- This is the main sheet of a wall panel's front. It surrounds a door and swings open on a hinge at its right edge.
- Datum: the door's centre, which is also the centre of the box, at the front face.
- Door: 309 x 1,778 mm, flat 2.5 mm steel in the same paint, level with this part's face. It turns on vertical pins 169 mm right and 9 mm behind.
- Trim hinge: pin 206 mm right, level with the face; knuckle 4.5 mm across, 1,829 mm long, centred. The fixed strip beyond it starts at 206.75 mm.
- Box: 508 x 1,943 mm. Cover at least 15 mm beyond it.
- Left screws: 1/4-20, 241.5 mm left, at 273.5 and 820.5 mm above and below centre.
- Barrier channels get welded to the back round the door.
- Load: 32 N·m from the open door's stop, spread over four hinges.
- Cost matters, steel above all. 3,000 a year.

The door is flat, of the same thickness and paint, so it can be the piece that drops out of this frame. That saves nearly 11 kg of steel a set. I use 2.5 mm DC01: a sheared blank on a turret punch, which parts the door out with a 2.5 mm slot and leaves an opening of 314 x 1,783 mm.

The slot also has to let the door swing. The door's rear edge passes 15.9 mm from its pin and the frame's front corner stands at 15.0, so 0.9 mm is left. With a 1.5 mm gap round the same door it would be only 0.1, which the paint would fill.

The sheet reaches 273 mm left and 990.5 mm up and down, 19 mm beyond the box. Four 9.5 mm holes give the screws about 1.6 mm of play. The right edge stops 0.75 mm from the trim hinge's pin and is let in to 3 mm along the knuckles. That leaves a stile 46 mm wide beside the opening.

The part in CadQuery (millimetres):

```python
"""Trim frame."""

import cadquery as cq

WIDTH, HEIGHT = 546, 1981
SHEET = 2.5  # about 12 gauge
DOOR_W, DOOR_H = 309, 1778
GAP = 2.5  # lets the door's edge swing past the frame's
CORNER_R = 2  # on the corners that a hand meets
SEAM_X, SEAM = 206, 1.5
HOLE_D, HOLE_COLUMNS, HOLE_PITCH, HOLE_ROWS = 9.5, 483, 547, 4  # for 1/4-20 screws, whose serrated heads cut the paint and earth the front
OPENING_W, OPENING_H = DOOR_W + 2 * GAP, DOOR_H + 2 * GAP
FRAME_X = (-WIDTH / 2, SEAM_X - SEAM / 2)
PIANO_T = 1
PIANO_PIN = 2.5
PIANO_L, PIANO_ROOM = 1829, 0.75  # 72 in, let into the seam so that it ends inside the box's lips
PIANO_R = PIANO_PIN / 2 + PIANO_T
LET_IN_W, LET_IN_L = 2 * (PIANO_R + PIANO_ROOM), PIANO_L + 2 * PIANO_ROOM


def spaced(count, pitch):
    return [(k - (count - 1) / 2) * pitch for k in range(count)]


HOLE_ZS = spaced(HOLE_ROWS, HOLE_PITCH)

outline = (
    cq.Sketch()
    .push([(sum(FRAME_X) / 2, 0)])
    .rect(FRAME_X[1] - FRAME_X[0], HEIGHT)
    .reset()
    .vertices("<X")
    .fillet(CORNER_R)
    .reset()
    .rect(OPENING_W, OPENING_H, mode="s")
    .push([(SEAM_X, 0)])
    .rect(LET_IN_W, LET_IN_L, mode="s")
    .reset()
    .push([(-HOLE_COLUMNS / 2, z) for z in HOLE_ZS])
    .circle(HOLE_D / 2, mode="s")
    .reset()
)

frame = cq.Workplane("XY").placeSketch(outline).extrude(-SHEET)

result = frame
```
